Six posts hold the floor and roof plates of a quadcopter's electronics bay apart. Take the floor's upper face as the datum: the roof's underside is 22 mm above it, parallel.

An M3 screw enters each post from below, reaching 5.5 mm in, and another from above, reaching 6 mm in. They pass through 3.2 mm holes in the plates. Both are tightened to about 1 kN. In flight the battery and payload press on the four middle posts with about 22 N each; crashes add side knocks. Two of the posts also carry a soft moulding that slides over them and needs a 5 mm diameter at both ends.

The posts are seen from the side and work in dry outdoor air. Craft mass matters. Supply 18,000 a year.

The screws load this post far more than flight does: 1 kN against 22 N. Aluminium 6061-T6 takes that at a third of steel's weight, and a round post tapped at both ends is plain bar turning, quick at 18,000 a year.

It is 5 mm across and 22 mm long. Each end has 0.2 mm chamfers, so the seat is a ring from 4.6 mm down to the plate's 3.2 mm hole. That is 8.6 mm², and 1 kN gives about 117 MPa, well under the alloy's yield of about 275 MPa.

The M3 threads are 8 mm deep, 2 mm more than the longer screw reaches, so neither screw bottoms before it clamps. The 2.5 mm tap drill runs right through, which spares a second drilling and some mass.

The full diameter is kept for 3.5 mm at each end, where the clamp load is highest. Between these collars a waist of 4.4 mm runs in over 0.8 mm cones.

The part in build123d (millimetres):

```python
"""Standoff."""

from build123d import *

POST_D, POST_L, POST_TAP = 5, 22, 8
POST_WAIST, POST_COLLAR, POST_BLEND = 4.4, 3.5, 0.8
ON_FLOOR = (Align.CENTER, Align.CENTER, Align.MIN)
length = POST_L
waisted = True

with BuildPart() as post:
    Cylinder(POST_D / 2, length, align=ON_FLOOR)
    chamfer(post.edges().filter_by(GeomType.CIRCLE), 0.2)
    if waisted:
        with BuildSketch(Plane.XZ):
            Polygon((POST_D / 2, POST_COLLAR), (POST_D / 2, length - POST_COLLAR), (POST_WAIST / 2, length - POST_COLLAR - POST_BLEND),
                    (POST_WAIST / 2, POST_COLLAR + POST_BLEND), align=None)
        revolve(axis=Axis.Z, mode=Mode.SUBTRACT)
    Hole(2.5 / 2)  # tap drill
    with Locations((0, 0, 0), (0, 0, length - POST_TAP)):
        Cylinder(3 / 2, POST_TAP, align=ON_FLOOR, mode=Mode.SUBTRACT)  # M3

result = post.part
```
